Floor of a robot vacuum of up to 650 g; it carries every unit. Datum: body axis, floor z=0, front +y, mm. 200,000 yearly.
- Shell: Ø230, seam z=17; Ø5.2 bosses end z=38 at (±46.5,88.5), (±96,0), (±52,-81.5); notches 9.3 wide, slanted 20°, inward to R106 at y=8.2.
- Gear case: z=25.5; screws (29.5,61), (17,91), (-30,94), (-30,58.5); locating ring Ø44 at (0,66), wheels swivel inside.
- Brush spindles Ø5.9 at (±73,32), shoulder z=16, sweeping arms R26; retainers z=42.2, screws ±17 in y.
- Cell Ø18.6x69 at (-1.5,23,18.2); strap z=18, screws ±14 in y; door 88x24x1.6 at (0,23), screw x=39.6, end tab 8x2.2.
- Inlet 57x7.5 at y=-10; duct z=14.3, screws (0,-21.5), (±27,-21.5).
- Wheels Ø27x12, pins Ø2x26, at (±70,-57,13.5).
- Fan z=26.7: (31,-36), (-33,-36), (29.5,-86), (-36.5,-89).
- Board z=32.4: screws (42,78.5), (67,61.5); Ø2.3 holes (37,59), (72.5,79).
- Cloth plate 99x41 at (0,-54), top z=6.6, float -1.5/+1.4; legs 12x1.1 at x=±48.3, inward barbs z=15.
- Two wire runs; screws 2.3x8.

So many seats at fixed heights suit one injection moulding in ABS, with 1.8 mm walls. The tool has no slides, so the whole shape must leave it in a straight pull. At z=6 the dome round each free wheel reaches 107.8 mm from the body's axis, where the flat underside ends at 107 mm, so a rim that ended there would overhang the sloped edge by 0.8 mm. The rim is therefore carried up, 0.8 mm, into the slope. The board's peg post at (72.5,79) stands over the slope too, and a flat foot at z=7.3 would come out through it by 0.9 mm; the foot is cut at a slant, inside the wall. The rims of the brush recesses would come out by 0.2 mm if they began at z=7, so they begin at z=7.3, where the wall covers them.

The shell's screws enter from below through six hollow towers, 8.8 mm across at the top and braced by 1.1 mm gussets. A 5.7 mm socket on each tower locates the shell's boss. Screw posts for the other units have 1.85 mm pilots, and the tall ones are cored from below against sink marks.

The brush bearings are 6.15 mm bores in the roofs of conical recesses, which leave the arms 1 mm at the mouth.

Each wheel pin lies in open seats. Four sprung fingers, 1 mm thick, lean in under it to a 1.4 mm throat. Each bends 0.3 mm as the 2 mm pin passes, so no screw or cap is needed.

The inlet's lip comes down to 3 mm above the floor, to draw air from close to the dust. The cloth plate's pocket has a roof at 8.0 mm, which stops its upward float.

CAD program (build123d, mm):

```python
"""Base."""

import math
from build123d import *

WALL = 1.8  # shell and base
THIN = 1.5  # inner mouldings
DRAFT = 1
SLIGHT = 0.6
PILOT_D, PILOT_DEEP, CLEAR_D = 1.85, 7.5, 2.8
BOSS_D, BOSS_CORE_D, SOCKET_D, SOCKET_H = 5.2, 2.4, 5.7, 1.2
PEG_D = 2
SHAFT_D = 2
BODY_R = 115
BASE_Z = 6
SEAM_Z = 17
FLOOR_Z = BASE_Z + WALL
BASE_FLAT_R, BASE_FLANK_Z, LIP_H, LIP_T = 107, 14, 2.5, 1.2
NOTCH_R, NOTCH_Y, NOTCH_W, NOTCH_SLANT, NOTCH_DRAFT = 106, 8.2, 9.3, 20, 2
SHELL_SCREWS = [(s * x, y) for x, y in ((46.5, 88.5), (96, 0), (52, -81.5)) for s in (1, -1)]
TOWER_Z, TOWER_D, TOWER_BORE, GUSSET = 38, 8.8, 5.6, (18, 1.1, 12)
SLOT, SLOT_Y, SLOT_LIP_Z, SLOT_BAR, STRIP_Z = (57, 7.5), -10, 3, 1.2, 14.3  # 61 x 11 over its lip
STRIP_SCREWS = [(x, SLOT_Y - 11.5) for x in (-27, 0, 27)]
FREE_WHEELS = [(70, -57), (-70, -57)]
FREE_D = 27
FREE_PIN_L = 26
POCKET, DOME_R, DOME_Z = (14.4, 30.4, 28.6), 16.3, 4.8  # wheel pocket: width, length, top
PIN_THROAT, FINGER_X, FINGER_W, FINGER_T, FINGER_Z = 1.4, 11.4, 2.4, 1, 12.7  # two pairs of sprung fingers keep each wheel's pin in its seats
WELL_BEAD, OUTLET_RIBS, OUTLET_RIB = (1.6, 0.6), (-9, 0, 9), (1.1, 20, 3)
WIRE_CLIPS, CLIP, CLIP_GAP = [(42, -26), (42, -2), (45, 45), (38, 43)], (1.4, 4, 5), 1
CLOTH, CLOTH_Y, TAPE = (103, 46, 3), -54, (96, 38, 1.2)  # knitted microfibre with its pile
PLATE = (99, 41, 1.2)
PLATE_PLAY = 0.25
PLATE_FLOAT = (-1.5, 1.4)
PLATE_Z = CLOTH[2] + 2 * TAPE[2]
PLATE_ROOF_Z = PLATE_Z + PLATE[2] + PLATE_FLOAT[1]
LEG_W = 12
LEG_T = 1.1
LEG_BARB = 0.8
GUIDE_Z = 13.5
GUIDE_W, GUIDE_PLAY = LEG_T + LEG_BARB + 0.5, PLATE_PLAY + 0.06
CELL_X = -1.5
CELL_Y = 23
BAY = (70.4, 19.8)
BAY_Z = 17
DOOR, DOOR_T, DOOR_GAP, DOOR_TAB = (88, 24), 1.6, 0.35, (8, 2.2)
DOOR_SCREW_X, DOOR_CUP_D, DOOR_CUP_Z = 39.6, 7.6, 9.8
STRAP_Z = 18
STRAP_SPAN = 28
STRAP_SCREWS = [(CELL_X, CELL_Y + s * STRAP_SPAN / 2) for s in (1, -1)]
SWIVEL, WELL_D = (0, 66), 45
CARRIER_Z = 23
WASHER = (8, 14, 1)
CASE_Z = CARRIER_Z + THIN + WASHER[2]
CASE_EARS = [((29.5, 61), (16, 61)), ((17, 91), (8, 85)), ((-30, 94), (-30, 86)), ((-30, 58.5), (-30, 66))]  # screw, root
BRUSHES = [(73, 32), (-73, 32)]
RECESS_R, RECESS_TOP_R, RECESS_Z = 27, 23.5, 11.2
JOURNAL_BORE = 6.15
SPINDLE_Z = 16
RETAINER_Z = 42.2
RETAINER_SPAN = 34
RETAINER_SCREWS = [(x, y + s * RETAINER_SPAN / 2) for x, y in BRUSHES for s in (1, -1)]
FAN = (0, -62)
FAN_SPLIT_Z = 28.2
OUTLET_Y = -45
FAN_EARS = [(31, 26), (-33, 26), (29.5, -24), (-36.5, -27)]  # from the fan's axis
FAN_SCREWS = [(FAN[0] + x, FAN[1] + y) for x, y in FAN_EARS]
BOARD_T = 1.6
BOARD_TOP_Z = 34
BOARD_Z = BOARD_TOP_Z - BOARD_T
BOARD_SCREWS, BOARD_PEGS = [(42, 78.5), (67, 61.5)], [(37, 59), (72.5, 79)]


def polar(r, angle, centre=(0, 0)):
    return centre[0] + r * math.cos(math.radians(angle)), centre[1] + r * math.sin(math.radians(angle))


def lean(height, angle=DRAFT):
    return abs(height) * math.tan(math.radians(angle))


def bearing(a, b):
    return math.degrees(math.atan2(b[1] - a[1], b[0] - a[0]))


CUT = Mode.SUBTRACT


def prism(sketch, z0, z1, angle=DRAFT, mode=Mode.ADD):
    """The sketch at height z0, drawn in by the draft angle on its way to z1."""
    for face in sketch.faces():
        with BuildPart() as body:
            extrude(Pos(0, 0, z0) * face, z1 - z0, dir=(0, 0, 1))
            if angle:
                draft([side for side in body.faces() if abs(side.normal_at().Z) < 0.5], Plane((0, 0, z0), z_dir=(0, 0, z1 - z0)), angle)
        add(body.part, mode=mode)


def turned(*profile, mode=Mode.ADD):
    """A profile of (radius, height) corners, revolved about z."""
    with BuildPart() as body:
        with BuildSketch(Plane.XZ):
            Polygon(*profile, align=None)
        revolve(axis=Axis.Z)
    add(body.part, mode=mode)


def pin(d, z0, z1, angle=0, mode=Mode.ADD):
    """A round of diameter d at height z0, which widens by the draft angle on its way to z1."""
    turned((0, z0), (d / 2, z0), (d / 2 + lean(z1 - z0, angle), z1), (0, z1), mode=mode)


def bore(d, mouth, end, chamfer_size=0.3, angle=0):
    """A hole with a lead-in at its mouth, which narrows by the draft angle."""
    step = math.copysign(chamfer_size, end - mouth)
    turned((0, mouth), (d / 2 + chamfer_size, mouth), (d / 2, mouth + step), (d / 2 - lean(end - mouth, angle), end), (0, end), mode=CUT)


def pilot(mouth, end):
    bore(PILOT_D, mouth, end, angle=SLIGHT)


def screw_post(top, under=BASE_Z, angle=DRAFT):
    """A boss on the base with a pilot hole; a tall one is cored out from below."""
    pin(BOSS_D, top, under + WALL / 2, angle)
    pilot(top, max(top - PILOT_DEEP, under + 1.2))
    if top - PILOT_DEEP - under > 4:
        pin(BOSS_CORE_D, top - PILOT_DEEP - 1.2, under, angle, CUT)


def peg(foot, top, d=PEG_D):
    turned((0, foot), (d / 2, foot), (d / 2, top - 0.3), (d / 2 - 0.3, top), (0, top))


def block(w, h, r=0, at=(0, 0)):
    with BuildSketch() as outline:
        with Locations(at):
            RectangleRounded(w, h, r) if r else Rectangle(w, h)
    return outline.sketch


def stadium(length, width, at=(0, 0), angle=0):
    with BuildSketch() as outline:
        with Locations(at):
            SlotOverall(length, width, rotation=angle)
    return outline.sketch


def notch_outline(grow=0):
    with BuildSketch() as outline:
        with Locations((NOTCH_R, NOTCH_Y)):
            Rectangle(40, NOTCH_W + 2 * grow, rotation=-NOTCH_SLANT)
        mirror(about=Plane.YZ)
        Circle(NOTCH_R - grow, mode=CUT)
    return outline.sketch


def notches(far_z, grow=0):
    """Both notches of the rim: narrowest at the seam, and opening toward far_z."""
    past = math.copysign(1, far_z - SEAM_Z)
    prism(notch_outline(grow + lean(far_z - SEAM_Z, NOTCH_DRAFT)), far_z, SEAM_Z - past * bool(grow), NOTCH_DRAFT, CUT)


def slot_outline(grow=0):
    return stadium(SLOT[0] + 2 * grow, SLOT[1] + 2 * grow, (0, SLOT_Y))


def wheel_pocket(grow):
    with BuildPart() as pocket:
        prism(block(POCKET[0] + 2 * grow, POCKET[1] + 2 * grow), DOME_Z if not grow else BASE_Z + 1, POCKET[2] + grow, 2)
        fillet(pocket.edges().group_by(Axis.Z)[-1].filter_by(Axis.X), FREE_D / 2 + grow)
        fillet([e for e in pocket.edges() if abs(e.center().X) > 1 and e.center().Z > BASE_Z + 2], 1.5 + grow)
    return pocket.part


PIN_WAY = [(1.6, DOME_Z), (1.25, FLOOR_Z), (1.1, FINGER_Z - 1.8)]  # half widths of the lead-in for a free wheel's pin
PIN_RAMP = [(PIN_THROAT / 2 + 0.02, FINGER_Z - 0.4), (PIN_THROAT / 2, FINGER_Z)]
PIN_STOP_X = FREE_PIN_L / 2 + 0.6


def pin_slot():
    """The way in for a free wheel's pin: open seats in the pocket's walls, and beyond them the throat between the fingers."""
    axle, seat_r = FREE_D / 2, SHAFT_D / 2 + 0.02
    both_sides = lambda side: [*side, *[(-y, z) for y, z in reversed(side)]]
    with BuildPart() as seats:
        with BuildSketch(Plane.YZ):
            Polygon(*both_sides([*PIN_WAY[1:], (seat_r, axle)]), align=None)
            with Locations((0, axle)):
                Circle(seat_r)
        extrude(amount=PIN_STOP_X, both=True)
        add(wheel_pocket(WALL), mode=Mode.INTERSECT)
    with BuildPart() as slot:
        with BuildSketch(Plane.YZ):
            Polygon(*both_sides(PIN_WAY + PIN_RAMP), align=None)
        extrude(amount=FREE_PIN_L, both=True)
        prism(block(2 * PIN_STOP_X + 2 * lean(FINGER_Z - DOME_Z), 8), DOME_Z, FINGER_Z, mode=Mode.INTERSECT)
        add(seats.part)
    return slot.part


def pin_fingers():
    """Four fingers that stand free on the floor and lean in under the pin, and a stop at each of its ends."""
    inner = PIN_WAY[1:] + PIN_RAMP
    with BuildPart() as fingers:
        with BuildSketch(Plane.YZ):
            Polygon(*inner, *[(y + FINGER_T, z) for y, z in reversed(inner)], align=None)
            mirror(about=Plane.YZ)
        extrude(amount=FREE_PIN_L, both=True)
        prism(block(FINGER_W, 8, at=(FINGER_X, 0)), FLOOR_Z, FINGER_Z, mode=Mode.INTERSECT)
        prism(block(1.4, 4.4, at=(PIN_STOP_X + 0.7, 0)), FLOOR_Z, FREE_D / 2 + 1.2)
        mirror(about=Plane.YZ)
    return fingers.part


def plate_guides(grow, z0, z1, mode):
    """Round each leg of the cloth plate, with room outboard for it to spring."""
    with Locations((0, CLOTH_Y)), GridLocations(PLATE[0] + 2 * GUIDE_PLAY - GUIDE_W, 0, 2, 1):
        prism(block(GUIDE_W + 2 * grow, LEG_W + 2 * (PLATE_PLAY + grow)), z0, z1, SLIGHT, mode)


def bay_room():
    """The bay above the door's rebate, with the notch at one end that takes the cell's leads and the door's tab."""
    end, notch, rebate = -DOOR[0] / 2, DOOR_TAB[0] + 0.8, BASE_Z + DOOR_T
    with BuildPart() as room:
        prism(block(BAY[0] + 0.2, BAY[1] + 0.2, 1, (CELL_X, CELL_Y)), BAY_Z, rebate, SLIGHT)
        prism(block(12, notch + 0.2, at=(end + 6 - DOOR_TAB[1] - 0.6, CELL_Y)), BAY_Z, FLOOR_Z, SLIGHT)
        prism(block(12, notch, at=(end + 6 - DOOR_GAP, CELL_Y)), FLOOR_Z, rebate, 0)
    return room.part


flank_r, lip_r = BODY_R - lean(SEAM_Z - BASE_FLANK_Z, 2), BODY_R - WALL - 0.25
with BuildPart() as room:
    turned((0, FLOOR_Z), (BASE_FLAT_R - 0.8, FLOOR_Z), (lip_r - LIP_T - 0.1, BASE_FLANK_Z - 0.7), (lip_r - LIP_T, SEAM_Z), (0, SEAM_Z))
    notches(BASE_Z, WALL)
with BuildPart() as lip:
    turned((lip_r - LIP_T, SEAM_Z), (lip_r, SEAM_Z), (lip_r - 0.05, SEAM_Z + LIP_H - 0.4), (lip_r - 0.45, SEAM_Z + LIP_H), (lip_r - LIP_T + 0.05, SEAM_Z + LIP_H))
    prism(notch_outline(WALL + 0.5), SEAM_Z, SEAM_Z + LIP_H, 0, CUT)
with BuildPart() as peg_posts:  # for the board; one stands over the sloped edge, and its foot is cut at a slant inside the wall
    with Locations(*BOARD_PEGS):
        pin(3.4, BOARD_Z, FLOOR_Z - 0.5, SLIGHT)
    turned((0, BASE_Z), (BASE_FLAT_R - 1, BASE_Z), (flank_r - 1, BASE_FLANK_Z), (flank_r - 1, BOARD_TOP_Z), (0, BOARD_TOP_Z), mode=Mode.INTERSECT)
with BuildPart() as base:
    turned((0, BASE_Z), (BASE_FLAT_R, BASE_Z), (flank_r, BASE_FLANK_Z), (BODY_R, SEAM_Z), (0, SEAM_Z))
    notches(BASE_Z - 1)
    add(room.part, mode=CUT)
    add(lip.part)
    # towers for the six shell screws
    for at in SHELL_SCREWS:
        with BuildPart():
            with BuildSketch(Plane((*at, FLOOR_Z), x_dir=(*polar(1, bearing((0, 0), at) + 90), 0), z_dir=(*at, 0))):
                Trapezoid(GUSSET[0], GUSSET[2], 66, align=(Align.CENTER, Align.MIN))
            extrude(amount=GUSSET[1], both=True)
            prism(Pos(*at) * Rot(0, 0, bearing((0, 0), at)) * block(GUSSET[1], 2 * GUSSET[0]), FLOOR_Z, TOWER_Z, SLIGHT, Mode.INTERSECT)
    with Locations(*SHELL_SCREWS):
        pin(TOWER_D, TOWER_Z + SOCKET_H, BASE_Z + 1, DRAFT)
        pin(TOWER_BORE, TOWER_Z - WALL, BASE_Z, DRAFT, CUT)
        bore(SOCKET_D, TOWER_Z + SOCKET_H, TOWER_Z)
        pin(CLEAR_D, TOWER_Z - WALL, TOWER_Z, mode=CUT)
    # well for the swivel unit
    with Locations(SWIVEL):
        pin(WELL_D + 2 * WALL - 2 * lean(CASE_Z - BASE_Z), CASE_Z, BASE_Z + 1, DRAFT)
        pin(WELL_D + 2 * WELL_BEAD[0], BASE_Z - WELL_BEAD[1], BASE_Z, 20)
        pin(WELL_D - 2 * lean(CASE_Z - BASE_Z), CASE_Z, BASE_Z - WELL_BEAD[1], DRAFT, CUT)
    # brush recesses with the spindles' lower bearings
    with Locations(*BRUSHES):
        turned((0, BASE_Z + 1.3), (RECESS_R + 1.3, BASE_Z + 1.3), (RECESS_TOP_R + 0.7, RECESS_Z + WALL), (0, RECESS_Z + WALL))  # it begins inside the sloped edge
        turned((0, BASE_Z), (RECESS_R, BASE_Z), (RECESS_TOP_R, RECESS_Z), (0, RECESS_Z), mode=CUT)
        pin(JOURNAL_BORE + 2 * WALL, SPINDLE_Z, RECESS_Z + 1, DRAFT)
        bore(JOURNAL_BORE, SPINDLE_Z, RECESS_Z, 0.5)
    with Locations(*RETAINER_SCREWS):
        screw_post(RETAINER_Z, RECESS_Z, 2.5)
    # cell bay with the rebate, screw boss and tab slot of its door
    prism(block(DOOR[0] + 2 * WALL + 0.6, DOOR[1] + 2 * WALL + 0.6, 3, (0, CELL_Y)), FLOOR_Z - 0.5, BASE_Z + DOOR_T + WALL)
    prism(block(BAY[0] + 2 * THIN, BAY[1] + 2 * THIN, 2.5, (CELL_X, CELL_Y)), FLOOR_Z, BAY_Z, SLIGHT)
    with Locations((DOOR_SCREW_X, CELL_Y)):
        pin(DOOR_CUP_D + 2 * WALL, DOOR_CUP_Z + THIN, FLOOR_Z, DRAFT)
        pin(BOSS_D, DOOR_CUP_Z + PILOT_DEEP + 1.2, DOOR_CUP_Z, DRAFT)
        pin(DOOR_CUP_D + 0.8, DOOR_CUP_Z, BASE_Z, DRAFT, CUT)
        pilot(DOOR_CUP_Z, DOOR_CUP_Z + PILOT_DEEP)
    with Locations(*STRAP_SCREWS):
        screw_post(STRAP_Z)
    prism(block(DOOR[0] + 2 * DOOR_GAP, DOOR[1] + 2 * DOOR_GAP, 1.5, (0, CELL_Y)), BASE_Z, BASE_Z + DOOR_T, 0, CUT)
    add(bay_room(), mode=CUT)
    # suction slot with its lip, bars and collar
    prism(slot_outline(THIN + 0.2), FLOOR_Z - 0.5, STRIP_Z)
    prism(slot_outline(THIN + 0.2), BASE_Z, SLOT_LIP_Z, 10)
    prism(slot_outline(), STRIP_Z, BASE_Z, mode=CUT)
    prism(slot_outline(), SLOT_LIP_Z, BASE_Z, mode=CUT)
    with BuildSketch() as bars:
        with Locations((0, SLOT_Y)):
            Rectangle(SLOT[0] + 1, SLOT_BAR)
            with GridLocations(SLOT[0] / 3, 0, 3, 1):
                Rectangle(SLOT_BAR, SLOT[1] + 1)
    extrude(Pos(0, 0, BASE_Z) * bars.sketch, THIN)
    with Locations(*STRIP_SCREWS):
        screw_post(STRIP_Z)
    # domed pockets for the free wheels
    with Locations(*FREE_WHEELS):
        rim_r = DOME_R + BASE_Z - DOME_Z
        turned((0, DOME_Z), (DOME_R, DOME_Z), (rim_r, BASE_Z), (rim_r + lean(1), BASE_Z + 1), (0, BASE_Z + 1))  # the rim runs up into the sloped edge, against an undercut
        add([wheel_pocket(WALL), pin_fingers()])
        add(wheel_pocket(0), mode=CUT)
        add(pin_slot(), mode=CUT)
    # ribs under the fan's outlet
    for x in OUTLET_RIBS:
        prism(stadium(OUTLET_RIB[1], OUTLET_RIB[0], (x, FAN[1] + OUTLET_Y + 2 + OUTLET_RIB[1] / 2), 90), FLOOR_Z, FLOOR_Z + OUTLET_RIB[2])
    # posts for gear case, fan and board, and clips that pinch the wires
    for places, top in (([hole for hole, _ in CASE_EARS], CASE_Z), (FAN_SCREWS, FAN_SPLIT_Z - THIN), (BOARD_SCREWS, BOARD_Z)):
        with Locations(*places):
            screw_post(top)
    add(peg_posts.part)
    with Locations(*BOARD_PEGS):
        peg(BOARD_Z, BOARD_TOP_Z + 1)
    with Locations(*[(x + s * (CLIP_GAP + CLIP[0]) / 2, y) for x, y in WIRE_CLIPS for s in (1, -1)]):
        prism(block(*CLIP[:2]), FLOOR_Z, FLOOR_Z + CLIP[2], SLIGHT)
    # pocket and guides in which the cloth plate floats
    prism(block(PLATE[0] + 1.4 + 2 * THIN, PLATE[1] + 1.4 + 2 * THIN, 4.7, (0, CLOTH_Y)), FLOOR_Z, PLATE_ROOF_Z + THIN, 3)
    plate_guides(1.3, PLATE_ROOF_Z + THIN, GUIDE_Z, Mode.ADD)
    prism(block(PLATE[0] + 1.4, PLATE[1] + 1.4, 3.2, (0, CLOTH_Y)), BASE_Z, PLATE_ROOF_Z, 3, CUT)
    plate_guides(0, PLATE_ROOF_Z, GUIDE_Z, CUT)
    with Locations(*FAN_SCREWS[:2]):
        pin(BOSS_CORE_D, FAN_SPLIT_Z - THIN - PILOT_DEEP - 1.2, BASE_Z, DRAFT, CUT)

result = base.part
```
